Below an arm's wrist hangs a small reducer that needs a shroud, which also passes on the clamp of its mounting screws. Datum is the underside of the reducer's flange, 90 across and 1 mm proud of the wrist housing, whose bore round it is 90 too. Eight M4 screws on an 80 circle, the first at 22.5°, come from below and go on through the flange. The reducer's body is 68 across and reaches 26 down. A turning tool flange follows: its neck is 64, and its 86 mm shoulder lies 36 down. A 5 mm key must be able to set that flange's zero, at 0°, against this part. Peak torque is 56 N m, in oil mist and scale; 200 a year.

The torque is held by friction under the screws: 56 N m on a 40 mm radius is 175 N for each of eight. So the part only has to pass the clamp on, and weight at the wrist speaks for aluminium. It is a ring of 6061-T6, turned from bar.

The bore is 68, to fit the reducer's body. The outside is 92, which puts the screw circle in the middle of the wall: the 7.5 counterbores leave 2.25 on each side. They are 14 deep, so the screws grip 20 mm of the ring and their heads are out of the way.

At the top a rim of 104 x 6 covers the joint between the reducer and the housing's bore. The ring is 34 long and ends 2 short of the turning shoulder, a narrow gap for scale. A notch 5 wide and 4 deep in its lower edge takes the zero key.

The part in FreeCAD (millimetres):

```python
"""Wrist nose, drawn upside down: z points down the arm's wrist, toward the tool flange, and the underside of the reducer's flange lies on z = 24."""

import math
import FreeCAD as App
import Part
from FreeCAD import Vector

BLEND = 3  # here only the height by which a counterbore's cutter stands over the face
CLEAR = {3: 3.4, 4: 4.5, 5: 5.5, 6: 6.6, 8: 9, 10: 11}
UP = Vector(0, 0, 1)


def polar(radius, angle):
    return radius * math.cos(math.radians(angle)), radius * math.sin(math.radians(angle))


def ring(z, circle, count, start=0):
    """The points of a bolt circle at height z."""
    return [Vector(*polar(circle / 2, start + 360 * k / count), z) for k in range(count)]


def zero_notch(z, radius, depth=4):
    """Each joint has one in both its links: a 5 mm key drops into the pair at the axis's zero, and the encoder is set to it."""
    start, end, r = radius + 5, radius - 4, 5 / 2
    floor = z - depth
    a, b = Vector(start, r, floor), Vector(end, r, floor)
    c, d = Vector(end, -r, floor), Vector(start, -r, floor)
    outline = Part.Wire([
        Part.LineSegment(a, b).toShape(),
        Part.Arc(b, Vector(end - r, 0, floor), c).toShape(),
        Part.LineSegment(c, d).toShape(),
        Part.LineSegment(d, a).toShape(),
    ])
    return Part.Face(outline).extrude(UP * (depth + 1))


J4_THICK = 10
J4_CIRCLE = 80
J4_SCREWS = 8
J4_BODY = 68
ADAPTER_THICK = 14
NOSE, NOSE_STEP, NOSE_END = 92, (104, 6), 58
NOSE_HEAD = (7.5, 14)  # counterbore: diameter, depth


def chamfered(points):
    """Corners (diameter, z) or (diameter, z, chamfer) of a turned outline, as plain (diameter, z) points."""
    out = []
    for k, (d, z, *cut) in enumerate(points):
        here = Vector(d / 2, z, 0)
        for other in (points[k - 1], points[(k + 1) % len(points)]) if cut else ():
            step = here + (Vector(other[0] / 2, other[1], 0) - here).normalize() * cut[0]
            out.append((round(2 * step.x, 3), round(step.y, 3)))
        out += [] if cut else [(d, z)]
    return out


def half_section(points):
    """The face that is revolved about Z."""
    corners = [Vector(d / 2, 0, z) for d, z in chamfered(points)]
    return Part.Face(Part.makePolygon(corners + corners[:1]))


NOSE_Z = ADAPTER_THICK + J4_THICK
NOSE_SECTION = [(J4_BODY, NOSE_Z, 0.5), (NOSE_STEP[0], NOSE_Z, 0.5), (NOSE_STEP[0], NOSE_Z + NOSE_STEP[1], 1.5), (NOSE, NOSE_Z + NOSE_STEP[1]), (NOSE, NOSE_END, 0.5), (J4_BODY, NOSE_END, 0.5)]

nose = half_section(NOSE_SECTION).revolve(Vector(0, 0, 0), UP, 360)

for at in ring(NOSE_END, J4_CIRCLE, J4_SCREWS, 22.5):
    through = Part.makeCylinder(CLEAR[4] / 2, NOSE_END - NOSE_Z + 2, Vector(at.x, at.y, NOSE_Z - 1))
    head = Part.makeCylinder(NOSE_HEAD[0] / 2, NOSE_HEAD[1] + BLEND, at - UP * NOSE_HEAD[1])
    nose = nose.cut(through).cut(head)

nose = nose.cut(zero_notch(NOSE_END, NOSE / 2))

result = nose
Part.show(result)
```
